The crown is the foot of a small folding anchor. It joins four hinged flukes to the shank. Datum: the shank's axis at pivot height, up toward the line.

- Shank foot: 17.4 mm diameter, from 14 mm below datum to 16 mm above. It is joined for good after a collar has been slid onto the shank.
- Four pivots at 90 degrees, 21 mm from the axis, on 6 mm rivets. Each fluke's fork is 9 mm wide inside and 20 mm outside.
- Open, each fluke must stop on the crown. Its flat heel lies 8.5 mm inward of the pivot, leans outward by 12 degrees going down, and ends about 19 mm below datum.
- The collar's underside comes down to 9.5 mm above datum; inside 40 mm diameter there is room above that.
- Loads: 500 N downward on one fluke, 89.5 mm out from its pivot; or 500 N across the shank, 240 mm up.
- A 6 mm line must tie on at the bottom, to pull the anchor out backwards.
- Salt water and sand. Low cost; weight is welcome. 20,000 a year.

The heel's short lever turns 500 N into about 4.2 kN on one pivot, so the ears come first. They are 7.8 mm thick at the pivot, which leaves 0.6 mm a side in the fork for sand and cast scatter. With an 8.5 mm radius round a 6.4 mm hole, the net section sees 4200 / (2 × 5.3 × 7.8) = 51 MPa.

Ductile iron, sand cast and parted through two ears, gives cheap weight; zinc and powder protect it. The ears taper by 1.2 degrees a side for draft.

The heels land on a squared foot whose sides lean 12 degrees to match them, between 12 and 20 mm below the pivots.

The shank is silver brazed in. A cast hole would be too rough for that, so the socket is drilled to 17.5 mm, 24 mm deep, for a gap of 0.05 mm a side. The hub's wall is only 3.25 mm, and the four ears brace it almost to its mouth.

A ring with a 10 mm hole at the bottom takes the line.

The model, in CadQuery:

```python
"""Crown. Heights (_Z) run up from the lower end of the trip eye; the brief's datum is at PIVOT_Z."""

from math import cos, radians, tan
import cadquery as cq

DRAFT = 1.2
SOCKET_D = 17.5
SOCKET_DEPTH = 24
MOUTH = 0.6
HUB_D, HUB_Z = 24, 65  # the ears brace it up to its mouth
PIVOT_R, PIVOT_Z = 21, 55
EAR_T, EAR_R, EAR_HOLE = 7.8, 8.5, 6.4  # the thickness holds at the pivot
FOOT_Z, BRIM_Z, STOP_Z = 21, 35, 43
STOP_ANGLE = 12  # flare of the faces that the heels bear on
TRIP_D, TRIP_T = 10, 7.5
FLUKES = 4
KNUCKLE_R = 8.5
FORK_W = 9
CHEEK_R = 1.2


def slope(angle):
    return tan(radians(angle))


def stop_radius(z):
    """Distance from the shank's axis to the open heel's end face."""
    return PIVOT_R - KNUCKLE_R / cos(radians(STOP_ANGLE)) + (PIVOT_Z - z) * slope(STOP_ANGLE)


def foot_section(z, half, draft=DRAFT):
    """A square with rounded corners, each side ridged by the draft."""
    cheek = FORK_W / 2 + CHEEK_R
    ridge, corner = half + cheek * slope(draft), half - (half - cheek) * slope(draft)
    points = [
        (ridge, 0), (corner, corner), (0, ridge), (-corner, corner),
        (-ridge, 0), (-corner, -corner), (0, -ridge), (corner, -corner),
    ]
    outline = cq.Wire.makePolygon([cq.Vector(x, y, z) for x, y in points], close=True)
    face = cq.Face.makeFromWires(outline)
    return face.fillet2D(3, [v for v in face.Vertices() if abs(v.X * v.Y) > 1]).outerWire()


def around(shape):
    """One copy of the shape for each fluke."""
    return [shape.rotate((0, 0, 0), (0, 0, 1), 360 / FLUKES * k) for k in range(FLUKES)]


def crown_casting():
    """Foot, hub, four drafted ears and the trip eye."""
    profile = (
        cq.Sketch()
        .segment((0, STOP_Z - 5), (HUB_D / 2, STOP_Z - 5))
        .segment((HUB_D / 2, STOP_Z - 5), (0, HUB_Z - 0.5))
        .arc((PIVOT_R, PIVOT_Z), EAR_R, 0.0, 360.0)
        .hull()
    )
    root, tip = EAR_T / 2 + PIVOT_R * slope(DRAFT), EAR_T / 2 - PIVOT_R * slope(DRAFT)
    cheeks = (
        cq.Workplane("XY")
        .polyline([(0, -root), (2 * PIVOT_R, -tip), (2 * PIVOT_R, tip), (0, root)])
        .close()
        .extrude(HUB_Z)
    )
    ear = (
        cq.Workplane("XZ")
        .placeSketch(profile)
        .extrude(EAR_T, taper=DRAFT)
        .intersect(cheeks)
        .mirror("XZ", union=True)
    )

    brim = stop_radius(BRIM_Z)
    levels = [(FOOT_Z, 8, 12), (BRIM_Z - 4, brim - 2, 4), (BRIM_Z, brim), (STOP_Z, stop_radius(STOP_Z)), (STOP_Z + 4, 7, 12)]
    foot = cq.Solid.makeLoft([foot_section(*level) for level in levels], True)
    hub = cq.Workplane("XY", origin=(0, 0, STOP_Z)).circle(HUB_D / 2).extrude(HUB_Z - STOP_Z)
    crown = cq.Workplane(obj=foot).union(hub)
    for placed in around(ear):
        crown = crown.union(placed)
    crown = crown.edges("|Z").filter(lambda e: e.Length() > 12).fillet(2)

    trip_eye = cq.Solid.makeTorus(
        (TRIP_D + TRIP_T) / 2, TRIP_T / 2, cq.Vector(0, 0, TRIP_D / 2 + TRIP_T), cq.Vector(1, 0, 0)
    )
    return crown.union(cq.Workplane(obj=trip_eye))


r, floor = SOCKET_D / 2, HUB_Z - SOCKET_DEPTH
socket = (
    cq.Workplane("XZ")
    .polyline([(0, floor), (r, floor), (r, HUB_Z - MOUTH), (r + MOUTH, HUB_Z), (0, HUB_Z)])
    .close()
    .revolve(360, (0, 0, 0), (0, 1, 0))
)
rivet = (
    cq.Workplane("XZ", origin=(PIVOT_R, 0, PIVOT_Z))
    .circle(EAR_HOLE / 2)
    .extrude(FORK_W / 2, both=True)
)

crown = crown_casting().cut(socket)
for placed in around(rivet):
    crown = crown.cut(placed)

result = crown
```
